Closes the lower rear of a patient lift's column, where a sprung lever moves at every step. Fingers and clothing must stay out.

Datum: front of the two column posts x 0, column's middle y 0, foot plate z 0; x backward, mm.

- Posts: x 0 to 70, outer faces y ±72, with flanged M4 nuts standing 1 mm proud at x 14 and 54, z 175 and 325, both sides.
- The foot plate reaches back to x 113 and is 152 wide; behind it there is nothing below the cover.
- Front cover ends at x −35, and below at z 187. The upper cover starts at z 364, 149 wide, rear face at x 150.
- The lever's pivot is at x −27, z 35. Moving parts reach x 142 and y ±70.
- Cables cross the left side (y negative) through a 26 × 60 opening at x −12, z 250, into a control box that is screwed over it to the same nuts.
- A 6 mm hexagon key must reach the lift from behind, at y 0, z 140; its socket moves about 23 mm up and down.
- Removable for service. 60 a year.

A deep channel from one sheet closes three sides without a seam near the lever. I use 1.5 mm 5052-H32, laser-cut, folded and powder coated. It is 146 mm wide inside, so it just slides over the nuts' flanges, and its rear face is flush with the cover above, with a 0.8 mm seam.

The rear corners are bevelled by 7 mm: folded square, so deep a channel would meet the brake's punch. The lower edge stands 4 mm above the foot plate, but the plate ends at x 113. Behind it a plain channel would leave the underside open, 35 by 146 mm, right below the moving springs. So a floor is folded in from the rear wall, 144 wide, and runs forward to x 110, 3 mm over the plate. Its corners are cut back from the bevels. It is folded first, and the punch for the sides then ends beside it.

The sides run forward to x −34, 1 mm from the front cover, and do so right down to the lower edge. The posts close the side only from x 0 to 70: if the sides began behind them, a hand could reach the lever ahead of the posts. The front is open below z 187 as well, and needs a cover of its own. This one can't turn in there, as it slides on from behind past the posts. I ask the front cover's designer for that piece, 149 wide and from z 4 to 187. Without it a hand still reaches the lever from the front, so the lift must not be used before it is fitted.

Each side has four 4.5 mm holes, which meet the nuts on the posts. The key's slot is 8 wide and 70 high, to follow its moving socket. Left open, it would let a fingertip in: the lift's gearbox comes within 8 mm of the outer face, and ISO 13857 asks for 20 behind such a slot. So a flap of the same sheet, 24 × 90, hangs over it from a 4 mm rivet above the slot. It swings aside for the key, and falls shut by its own weight. The rivet is set loose over a washer, with its head inside: under 3 mm high, where the gearbox leaves 6.5.

CAD program (CadQuery, mm):

```python
"""Lower cover.

The origin is the middle of the rear face at the lower edge: x 150, z 4 from the brief's datum.
Places among the constants count from a point 502 in front of that datum and 220 below it.
"""

import math
import cadquery as cq

CLEAR = {3: 3.4, 4: 4.5, 5: 5.5, 6: 6.6, 8: 9, 10: 10.5}
COLUMN_BACK = 652
COLUMN_HALF = 73
SHEET_T = 1.5
SLOT_BACK = 468
COVER_SEAM = 584
COVER_GAP = 0.8
SKIRT_LOW, KEY_SLOT = 224, (360, 70, 8)  # the lower cover shuts the lever in, and lets the lowering key through
FLOOR_FRONT, FLOOR_HALF, FLOOR_ROOT = 612, 72, 63.5  # half widths of the floor and of its bend, which ends short of the bevels
FLAP, FLAP_RIVET, FLAP_WASHER = (365, 90, 24), 402, (9, 0.8)  # it hangs over the key's slot
BOX_SCREWS = [(x, z) for x in (516, 556) for z in (395, 545)]
BOX_PORT = (490, 470)
BEVEL = 7  # bevelled, so that the deep channel clears the brake's punch


def both_sides(points):
    """Half an outline, completed by its mirror image across the u axis."""
    return [*points, *[(x, -y) for x, y in reversed(points)]]


def channel_block(back, half, bevel, radius):
    """A block from the lips to the web, with bevelled and rounded rear corners."""
    lips = SLOT_BACK - COLUMN_BACK
    height = COVER_SEAM - COVER_GAP - SKIRT_LOW
    return (
        cq.Workplane("XY", origin=(lips, 0, 0))
        .box(back - lips, 2 * half, height, centered=(False, True, False))
        .edges(">X and |Z")
        .chamfer(bevel)
        .edges("|Z and (not <X)")
        .fillet(radius)
    )


def rear_cover():
    outside = COLUMN_HALF + SHEET_T
    # the bevel is measured on the sheet's middle line
    shift = SHEET_T / 2 * (1 - math.tan(math.radians(22.5)))
    outer = channel_block(0, outside, BEVEL + shift, 2 * SHEET_T)
    inner = channel_block(-SHEET_T, COLUMN_HALF, BEVEL - shift, SHEET_T)
    screws = (
        cq.Workplane("XZ", origin=(0, -outside, 0))
        .pushPoints([(x - COLUMN_BACK, z - SKIRT_LOW) for x, z in BOX_SCREWS])
        .circle(CLEAR[4] / 2)
        .extrude(-2 * outside)
    )
    return outer.cut(inner).cut(screws)


def cover_floor():
    """Folded in from the rear wall, it laps over the foot plate's edge; its corners clear the bevels."""
    front = FLOOR_FRONT - COLUMN_BACK
    bend = (
        cq.Workplane("XZ")
        .moveTo(0, 3 * SHEET_T)
        .lineTo(0, 2 * SHEET_T)
        .tangentArcPoint((-2 * SHEET_T, 0), relative=False)
        .lineTo(front, 0)
        .lineTo(front, SHEET_T)
        .lineTo(-2 * SHEET_T, SHEET_T)
        .tangentArcPoint((-SHEET_T, 2 * SHEET_T), relative=False)
        .lineTo(-SHEET_T, 3 * SHEET_T)
        .close()
        .extrude(COLUMN_HALF, both=True)
    )
    outline = (
        cq.Workplane("XY", origin=(0, 0, -1))
        .polyline(both_sides([(front - 1, FLOOR_HALF), (-9, FLOOR_HALF), (-2 * SHEET_T, FLOOR_ROOT), (1, FLOOR_ROOT)]))
        .close()
        .extrude(3 * SHEET_T + 2)
    )
    return bend.intersect(outline)


# makes way for the floor's bend, with a relief at either end
relief = cq.Workplane("XY", origin=(-SHEET_T, 0, 0)).box(
    SHEET_T, 2 * (FLOOR_ROOT + SHEET_T), 3 * SHEET_T, centered=(False, True, False)
)

cable_window = (
    cq.Workplane("XY")
    .box(26, 2 * SHEET_T, 60)
    .edges("|Y")
    .fillet(8)
    .translate((BOX_PORT[0] - COLUMN_BACK, -COLUMN_HALF - SHEET_T, BOX_PORT[1] - SKIRT_LOW))
)

key_slot = (
    cq.Workplane("YZ", origin=(0, 0, KEY_SLOT[0] - SKIRT_LOW))
    .slot2D(*KEY_SLOT[1:], 90)
    .extrude(-SHEET_T)
)

# the flap is drawn shut, in one with its washer and the wall, and without its rivet
washer = (
    cq.Workplane("YZ", origin=(0, 0, FLAP_RIVET - SKIRT_LOW))
    .circle(FLAP_WASHER[0] / 2)
    .extrude(FLAP_WASHER[1])
)
flap = (
    cq.Workplane("YZ", origin=(FLAP_WASHER[1], 0, FLAP[0] - SKIRT_LOW))
    .slot2D(*FLAP[1:], 90)
    .extrude(SHEET_T)
)
rivet_hole = (
    cq.Workplane("YZ", origin=(-SHEET_T, 0, FLAP_RIVET - SKIRT_LOW))
    .circle(4.1 / 2)
    .extrude(2 * SHEET_T + FLAP_WASHER[1])
)

result = (
    rear_cover()
    .cut(relief)
    .union(cover_floor())
    .cut(cable_window)
    .cut(key_slot)
    .union(washer)
    .union(flap)
    .cut(rivet_hole)
)
```
